- Closes the top of a machine's hollow wall between two rail lands, and carries the drive rack's seat and the end stops.
- Datum: x from the middle between the lands, z from their top.
- Lands: 50 thick, inner faces at x = ±227.5.
- Rack seat: 60 high, stands on the part from x = -95 to 5; its top must lie at z = -45.
- Stop block: 300 long, stands from x = 28 to 128.
- Cross plates of the wall carry it from below, at most 800 apart. The last stands 950 before the run's end, where the wall's end plate holds it; the stop block stands between these two.
- A runaway gantry pushes the stop block lengthwise with 40 kN, at z = -45.
- The run is 13,500 long. Cutting table and brake take 3,000.
- Coolant and oil reach it.
- 60 pieces a year.

The rack seat fixes the floor at z = -105, and the stop block needs it flat out to x = 128. I bend the channel from 10 mm S235 plate: two bends of 52° with an inside radius of 16. The flat then reaches x = 129.5, so the block just stands clear of the bend.

The sides rise to the lands and end 2.1 short of them. A gap of 0.3 would be too little for the piece to drop in surely: a brake holds such a bend to about 1°, and 1° too open moves the edge out by 105 x tan 1° = 1.8. So each side is 3 shorter than that gap would allow, with the bends where they are; that leaves 0.3 + 3 x cos 52° = 2.1, or about 4 where a bend is 1° too tight, which the weld along the land must close against coolant. The cross plates reach up beside the sides to the lands' underside, where a bend that is 1° too open moves a side against them by 65 / sin 52° x tan 1° = 1.4. I ask their designer to keep their slanted edges 2 clear of the sides, so that the floor comes to rest on the cross plates. A folded plate has no joint at the floor's edges, where three welded strips would have two long seams that pull it crooked.

The 40 kN enters through 300 mm of floor. Sheared along both sides of the block, that is 40,000 / (2 x 300 x 10) = 7 MPa.

The push also lies 65 above the middle of the floor's thickness, and so tips the block with 40,000 x 65 = 2,600,000 N mm. At the block's ends that makes 6 x 2,600,000 / 300² = 173 N on each mm of its side, which lies 10 from the fold: the floor bends there with 173 x 10 / (10² / 6) = 104 MPa. If the channel's side next to it carried the moment on alone, as a plate 130 deep, it would bear 2,600,000 / sin 52° / (10 x 130² / 6) = 117 MPa. S235 yields at 235, so both hold.

Five lengths of 2,700 fill the run and fit the brake. The cut edges are broken by 0.3.

CAD program (FreeCAD, mm):

```python
"""Trough.

x runs along the wall and y across it, from the middle between the lands; z = 0 is the floor's upper face, 105 under the lands' top.
WALL_TOP and TROUGH_FLOOR count from the shop floor, LAND_X from the machine's middle.
"""

import math
import FreeCAD as App
import Part
from FreeCAD import Vector

EDGE_BREAK = 0.3
WALL_TOP = 1930
LAND_W = 220
LAND_X = (2195, 2870)
TROUGH_FLOOR, TROUGH_T, TROUGH_SLOPE, TROUGH_R, TROUGH_L = 1825, 10, 52, 16, 2700
TROUGH_SHORT = 3        # taken off each side, so that a bend that is 1 degree too open still clears the land


def tan(degrees):
    return math.tan(math.radians(degrees))


def cut_edges(plate, thick):
    """The square edges along both faces of a bent plate."""
    def square(edge):
        centre = edge.CenterOfMass
        at_end = abs(abs(centre.x) - TROUGH_L / 2) < 0.01
        at_top = centre.z > (WALL_TOP - TROUGH_FLOOR) / 2
        return at_end or at_top

    return [edge for edge in plate.Edges if abs(edge.Length - thick) > 0.01 and square(edge)]


def bent_line(points, radius):
    """The edges of a line through the points, with its corners rounded."""
    edges = []
    start = points[0]
    for before, point, after in zip(points, points[1:], points[2:]):
        way_in = (point - before).normalize()
        way_out = (after - point).normalize()
        half = way_in.getAngle(way_out) / 2
        reach = radius * math.tan(half)
        first = point - way_in * reach
        middle = point + (way_out - way_in).normalize() * (radius / math.cos(half) - radius)
        last = point + way_out * reach
        edges += [Part.LineSegment(start, first).toShape(), Part.Arc(first, middle, last).toShape()]
        start = last
    return edges + [Part.LineSegment(start, points[-1]).toShape()]


def bent_section(face, thick, radius):
    """The section of a bent plate: one face runs through the points, the metal lies to its left, outside the bends."""
    points = [Vector(0, y, z) for y, z in face]
    ways = [(b - a).normalize() for a, b in zip(points, points[1:])]
    lefts = [Vector(1, 0, 0).cross(w) for w in ways]
    other = [p + (m + n) * (thick / (1 + m.dot(n))) for p, m, n in zip(points, lefts[:1] + lefts, lefts + lefts[-1:])]
    edges = bent_line(points, radius)
    edges.append(Part.LineSegment(points[-1], other[-1]).toShape())
    edges += bent_line(other[::-1], radius + thick)
    edges.append(Part.LineSegment(other[0], points[0]).toShape())
    return Part.Face(Part.Wire(edges))


def trough_face():
    """The trough's upper face, from its middle, if it ended just inside the lands."""
    edge = (LAND_X[1] - LAND_X[0] - LAND_W) / 2 - TROUGH_T * math.sin(math.radians(TROUGH_SLOPE)) - 0.3
    flat = edge - (WALL_TOP - TROUGH_FLOOR) / tan(TROUGH_SLOPE)
    return [(edge, WALL_TOP), (flat, TROUGH_FLOOR), (-flat, TROUGH_FLOOR), (-edge, WALL_TOP)]


def shortened(face):
    """The same face with shorter sides; the bends stay where they are."""
    (edge, high), *floor, _ = face
    edge -= TROUGH_SHORT * math.cos(math.radians(TROUGH_SLOPE))
    high -= TROUGH_SHORT * math.sin(math.radians(TROUGH_SLOPE))
    return [(edge, high), *floor, (-edge, high)]


section = bent_section(shortened(trough_face()), TROUGH_T, TROUGH_R)
section.translate(Vector(-TROUGH_L / 2, 0, -TROUGH_FLOOR))
trough = section.extrude(Vector(TROUGH_L, 0, 0))
trough = trough.makeChamfer(EDGE_BREAK, cut_edges(trough, TROUGH_T))

result = trough
Part.show(result)
```
